A cleaning robot's brush head hangs on two side links, and each link bolts to the open end of a chassis tube. The tube is 30 x 70 outside and 24 x 64 inside, too thin to hold the bolts. Design what goes into its end; 400 a year.

Datum: the tube's end face and its centre line.

- The link lies on the end face. Two M8 screws come through it, 10.5 above centre and 15.5 below, and reach 14.4 past the face.
- Two M5 screws cross the tube from front to back, 7 in from the end, 25 above and below centre. Their heads pass the front wall and must bear on your part.
- Worst load on one link: 30 N m in the link's plane, from the head's weight and a person leaning on its end.

It gets wet. The end should finish closed and flush.

The M8 screws need depth of thread, so this is a solid block, milled from 6061-T6. At 23.5 x 63.5 it has 0.25 play on each side in the tube. Its R2 corners clear a small radius inside the stock, and a 1 mm chamfer on the inner end leads it in.

30 N m on screws 26 apart is about 1,150 N each across the screw, which the clamped joint holds by friction. The threads are 17 deep, so a screw reaching 14.4 never bottoms and has 1.8 diameters of grip.

The M5 screws pass through 5.5 holes. The block fills the tube from front to back, so it takes their clamping force in place of the thin walls. The lower M8 thread comes closest to a cross hole, with 2.75 mm of metal between them.

At 30 long, the block has room for the blind M8 holes, which end 20.75 deep.

CAD program (OpenSCAD, mm):

```openscad
/* Front plug. The origin is the centre of the tube's end face; y points up and z out of the tube, so the heights in LINK_SCREW_Z and RAIL_SCREW_DZ lie along y. */

$fn = 96;
eps = 0.01;

SIDES = [1, -1];  // above and below the tube's centre
PITCH = 1.25;  // M8
CLEAR = 5.5;  // M5
HALF_W = 330;
TUBE_W = 30;
TUBE_H = 70;
TUBE_T = 3;
PLUG_PLAY = 0.5;
PLUG_L = 30;
PLUG_R = 2;
PLUG_CHAMFER = 1;
PLUG_W = TUBE_W - 2 * TUBE_T - PLUG_PLAY;
PLUG_H = TUBE_H - 2 * TUBE_T - PLUG_PLAY;
RAIL_SCREW_Y = 323;
RAIL_SCREW_DZ = 25;
LINK_SCREW_DZ = 13;
LINK_SLOT = 5;
LINK_SCREW_Z = [for (k = SIDES) k * LINK_SCREW_DZ - LINK_SLOT / 2];  // heights from the tube's centre; the link has upright slots, 5 longer than wide, and starts with the screws at their lower ends, so that the brush head can be set up to 5 lower

// A tapped hole, down from z = 0; a blind one is drilled three pitches deeper than its thread.
module tapped(size, thread, pitch) {
    d = round((size - pitch) * 20) / 20;
    depth = thread + 3 * pitch;
    translate([0, 0, -depth]) cylinder(d = d, h = depth + eps);
    translate([0, 0, -thread]) cylinder(d = size, h = thread + eps);
}

module plug_cross_holes() {
    for (k = SIDES)
        translate([0, k * RAIL_SCREW_DZ, RAIL_SCREW_Y - HALF_W])
            rotate([0, 90, 0])
                cylinder(d = CLEAR, h = PLUG_W + 2 * eps, center = true);
}

module plug_end_holes() {
    for (z = LINK_SCREW_Z)
        translate([0, z, 0]) tapped(8, 17, PITCH);
}

module plug_body() {
    hull()
        for (x = SIDES, y = SIDES)
            translate([x * (PLUG_W / 2 - PLUG_R), y * (PLUG_H / 2 - PLUG_R), -PLUG_L]) {
                cylinder(r1 = PLUG_R - PLUG_CHAMFER, r2 = PLUG_R, h = PLUG_CHAMFER);
                translate([0, 0, PLUG_CHAMFER])
                    cylinder(r = PLUG_R, h = PLUG_L - PLUG_CHAMFER);
            }
}

difference() {
    plug_body();
    plug_cross_holes();
    plug_end_holes();
}
```
